The battery of a mobile robot needs a seat. The pack weighs 12.5 kg, measures 276 mm across the robot and 184 along it, and is lowered in from above. A separate strap holds it down.

From the pack's centre, the floor plate has M5 threads at ±100 across and ±70 along. Between them is an opening of 170 across by 100 along, which the seat must close against dust. The pack's underside has four recesses, 10 in diameter and 4 deep, right above those threads.

The strap's legs stand 144.5 to each side. Ahead there is 97 mm of room, behind 100. Plugs begin 112 above the pack's base. The pack must not slide when the robot brakes or turns, and a worker should find the right place without looking. One per robot, 1,000 a year.

The recesses lie over the floor threads, so the fixing screws can do the locating as well. Button heads of M5 are 9.5 in diameter and 2.75 high. They enter the 10 mm recesses and stop the pack from sliding either way, so the tray needs no end walls.

What is left is a plain channel in 2 mm DC01, laser cut with two bends. The floor is 184 long and closes the opening below. Two rims, 40 high, guide the pack down onto the heads; they stand 281 apart inside, 2.5 clear of the pack on each side. Outside it is 285 wide, which passes between the strap's legs with 2 to spare.

DC01 bends well at an inside radius of 2. Powder coating protects the tray where it lies over the opening. The screws pass through 5.5 mm holes.

The part in build123d (millimetres):

```python
"""Battery tray. x runs across the robot. The heads of its four screws locate the pack."""

from build123d import *

FRONT, REAR = -1, 1
LEFT, RIGHT = -1, 1
ENDS, SIDES = (FRONT, REAR), (LEFT, RIGHT)


def corners(dx, dy, centre=(0, 0)):
    return [(centre[0] + i * dx, centre[1] + j * dy) for i in ENDS for j in SIDES]


CLEARANCE = {3: 3.4, 4: 4.5, 5: 5.5, 6: 6.6, 8: 9.0}
SHEET_T = 2
BATTERY = (184, 276, 142)
BATTERY_RIM, BATTERY_TRAY_BOLTS = 40, corners(70, 100)


def folded(path, t):
    """The section of bent sheet in XZ about its middle line: square bends with an inside radius of one thickness."""
    points = [Vector(p) for p in path]
    ways = [(b - a).normalized() for a, b in zip(points, points[1:])]
    lefts = [Vector(-w.Y, w.X) for w in ways]
    shifts = [lefts[0], *(a + b for a, b in zip(lefts, lefts[1:])), lefts[-1]]
    with BuildSketch(Plane.XZ) as section:
        Polygon(*(p - s * t / 2 for p, s in zip(points, shifts)), *reversed([p + s * t / 2 for p, s in zip(points, shifts)]), align=None)
        for corner, before, after in zip(points[1:], ways, ways[1:]):
            for way, radius in ((1, t), (-1, 2 * t)):
                fillet(section.vertices().sort_by_distance(corner + (after - before) * way * t / 2)[0], radius)
    return section.sketch


BATTERY_TRAY_PATH = [(s * (BATTERY[1] / 2 + 3.5), z) for s, z in ((-1, BATTERY_RIM), (-1, SHEET_T / 2), (1, SHEET_T / 2), (1, BATTERY_RIM))]

with BuildPart() as tray:
    extrude(folded(BATTERY_TRAY_PATH, SHEET_T), BATTERY[0] / 2, both=True)
    with Locations([(y, x) for x, y in BATTERY_TRAY_BOLTS]):
        Hole(CLEARANCE[5] / 2)

result = tray.part
```
